The small pulley on a shaker's motor drives a large one through a round belt, 4 mm thick. Heights are from the belt's middle plane.

- Large pulley: 140 mm pitch diameter, 300 rpm when the motor turns at 1,050 rpm.
- Motor shaft: 5 mm across, ending at +4 mm, with a flat 2 mm from its axis. Rated torque 0.127 N m.
- Motor screw heads reach up to -11.7 mm, between 13 and 19 mm from the axis. The motor's plate is at -14 mm.
- A turning weight passes 24 mm from the axis when the motor is slid fully back to tighten the belt.
- The pulley must come off for a motor change, and its height must be easy to set.
- 3,000 a year.

The ratio of 3.5 gives a pitch diameter of 140 / 3.5 = 40 mm. The rim is then 44 mm across, 2 mm clear of the passing weight.

The rim is 8 mm thick with the groove in its middle, so its top face is 4 mm above the belt's plane. That is where the shaft ends: the fitter sets the pulley flush and the belt is in line without a gauge.

Below the rim a 16 mm hub, 7 mm long, takes an M3 set screw that bears on the shaft's flat. The hub stops 0.7 mm above the motor's screw heads and 3 mm above the plate. The rated torque pulls the belt with only 0.127 / 0.020 = 6.4 N, so aluminium is ample.

Hub, groove and bore are turned from bar in one chucking to run true. The round groove is 5 mm wide for the 4 mm belt.

The part in OpenSCAD (millimetres):

```openscad
// Motor pulley.

$fn = 96;

BELT_D = 4;
GROOVE_R = 2.5;
MOTOR_PITCH_D = 40;
MOTOR_HUB_D = 16;
MOTOR_HUB_H = 7;
MOTOR_RIM = 8;
MOTOR_SHAFT_D = 5;

// A solid of revolution about z, from (radius, z) corners.
module turned(points) {
    rotate_extrude()
        polygon(points);
}

// A round-bottomed groove about z = 0, for a cord whose middle runs at pitch_d.
module belt_groove(pitch_d) {
    rotate_extrude()
        translate([(pitch_d - BELT_D) / 2, 0])
            hull()
                for (x = [GROOVE_R, 12 - GROOVE_R])
                    translate([x, 0])
                        circle(r = GROOVE_R);
}

rim = (MOTOR_PITCH_D + BELT_D) / 2;
bore = MOTOR_SHAFT_D / 2;
end = -MOTOR_RIM / 2 - MOTOR_HUB_H;

difference() {
    turned([
        [bore, end],
        [MOTOR_HUB_D / 2, end],
        [MOTOR_HUB_D / 2, -MOTOR_RIM / 2],
        [rim, -MOTOR_RIM / 2],
        [rim, MOTOR_RIM / 2],
        [bore, MOTOR_RIM / 2]
    ]);
    belt_groove(MOTOR_PITCH_D);
    translate([0, 0, end + MOTOR_HUB_H / 2])
        rotate([90, 0, 0])
            cylinder(r = 1.5, h = MOTOR_HUB_D);
}
```
